This part joins the palm frame of a prosthetic hand to its turning wrist. 300 a year.

Heights are from the upper face of the wrist bearing; X and Y are from its axis.
- It holds down the bearing's outer ring, 34.9 mm outside and 31.4 mm inside at its face.
- A collar of 40 mm bore surrounds it up to 5.64 mm. Eight M1.6 screws come through the collar at 2.04 mm, every 45 degrees, the first 3 degrees from X toward Y, and reach in to a radius of 17.3 mm.
- Midway between screws and at their height, at four places 90 degrees apart, the first 22.5 degrees before the first screw, 2.38 mm balls on 2.4 mm springs press inward on a detent ring, 29 mm across and 3.2 mm high, that turns inside.
- The slip ring's shoulder is at 7.14 mm, with a 7 × 5 mm key above it.
- The frame's feet stand at 9.64 mm: M3 screws at (-8.5, 1.5) and (9.5, 1.5), 2 mm dowels at (-6.3, -1.9) and (13.5, -1.9).
- The palm's cover leaves 44.2 mm.
- Load: 13 N m of tilt. Sweat and rain.

The hub has to clamp a bearing, guide four detents and carry the frame, all round one axis. That makes it a cup, turned from 7075-T6 and hard-anodised against sweat.

The skirt is 39.96 mm outside, a close fit in the collar, and 29.4 mm inside, which clears the detent ring by 0.2 mm. The 5.3 mm wall between is long enough to guide the balls and most of each spring in 2.45 mm radial bores, and takes the collar screws' threads. With 13 N m of tilt the most loaded of eight screws bears about 2 × 13 / (8 × 0.02) = 163 N across its axis.

The 44 mm flange stays 0.15 mm above the collar's rim, so the skirt presses on the bearing and not on the collar. The end plate is 2.5 mm thick, the height of the slip ring's key, which sits in a slot through it. Screw and dowel holes for the frame go through the same plate. The radial holes are drilled in a jig.

CAD program (FreeCAD, mm):

```python
"""Wrist hub. Z = 0 lies 16.163 mm below the upper face of the wrist bearing."""

import math
import FreeCAD as App
import Part
from FreeCAD import Vector

LEAD_IN = 0.3
SLIP = 0.04
DOWEL_D = 2
WRIST_TOP = 25.8
FOOT_SCREWS = [(-8.5, 1.5), (9.5, 1.5)]
FOOT_DOWELS = [(-6.3, -1.9), (13.5, -1.9)]
COLLAR_Z = (14.2, 21.8)
NECK_D = 44
COLLAR_BORE = 40
COLLAR_SCREW_Z = 18.2
COLLAR_TURN = 3
COLLAR_SCREW_ANGLES = [COLLAR_TURN + 45 * k for k in range(8)]
DETENT_ANGLES = [COLLAR_TURN - 22.5 + 90 * k for k in range(4)]
WRIST_PLATE, SKIRT_BORE, NIP = 2.5, 29.4, 0.15  # the hub stands on the bearing's outer ring, and its flange stays NIP clear of the collar
BEARING_W = 4.763
BEARING_Z = (11.4, 11.4 + BEARING_W)
DETENT_BORE = 2.45
CONTACT_KEY = (7, 5)


def turned(profile):
    """Corners (radius, z) revolved about Z."""
    points = [Vector(r, 0, z) for r, z in profile]
    face = Part.Face(Part.makePolygon(points + points[:1]))
    return face.revolve(Vector(0, 0, 0), Vector(0, 0, 1), 360)


def radial(angle, radius, hole_radius, depth, z=COLLAR_SCREW_Z):
    """A hole from the given radius in towards the axis."""
    a = math.radians(angle)
    out = Vector(math.cos(a), math.sin(a), 0)
    return Part.makeCylinder(hole_radius, depth, out * radius + Vector(0, 0, z), out * -1)


def slot(length, width, z, height):
    """An upright slot along X, centred on Z."""
    r = width / 2
    c = length / 2 - r
    edges = [
        Part.LineSegment(Vector(-c, -r, z), Vector(c, -r, z)).toShape(),
        Part.Arc(Vector(c, -r, z), Vector(c + r, 0, z), Vector(c, r, z)).toShape(),
        Part.LineSegment(Vector(c, r, z), Vector(-c, r, z)).toShape(),
        Part.Arc(Vector(-c, r, z), Vector(-c - r, 0, z), Vector(-c, -r, z)).toShape(),
    ]
    return Part.Face(Part.Wire(edges)).extrude(Vector(0, 0, height))


SKIRT_R = (COLLAR_BORE - SLIP) / 2
WRIST_HUB = [(0, WRIST_TOP - WRIST_PLATE), (SKIRT_BORE / 2, WRIST_TOP - WRIST_PLATE), (SKIRT_BORE / 2, BEARING_Z[1]), (SKIRT_R - LEAD_IN, BEARING_Z[1]), (SKIRT_R, BEARING_Z[1] + LEAD_IN),
             (SKIRT_R, COLLAR_Z[1] + NIP), (NECK_D / 2, COLLAR_Z[1] + NIP), (NECK_D / 2, WRIST_TOP - LEAD_IN), (NECK_D / 2 - LEAD_IN, WRIST_TOP), (0, WRIST_TOP)]

part = turned(WRIST_HUB)

holes = [radial(angle, SKIRT_R, 0.8, 6) for angle in COLLAR_SCREW_ANGLES]
holes += [radial(angle, SKIRT_R, DETENT_BORE / 2, 6) for angle in DETENT_ANGLES]

# the cuts through the plate run 1 mm past both its faces
low, height = WRIST_TOP - WRIST_PLATE - 1, WRIST_PLATE + 2
holes.append(slot(CONTACT_KEY[0] + 0.1, CONTACT_KEY[1] + 0.1, low, height))
holes += [Part.makeCylinder(1.6, height, Vector(x, y, low)) for x, y in FOOT_SCREWS]
holes += [Part.makeCylinder((DOWEL_D + SLIP) / 2, height, Vector(x, y, low)) for x, y in FOOT_DOWELS]

result = part.cut(holes)
Part.show(result)
```
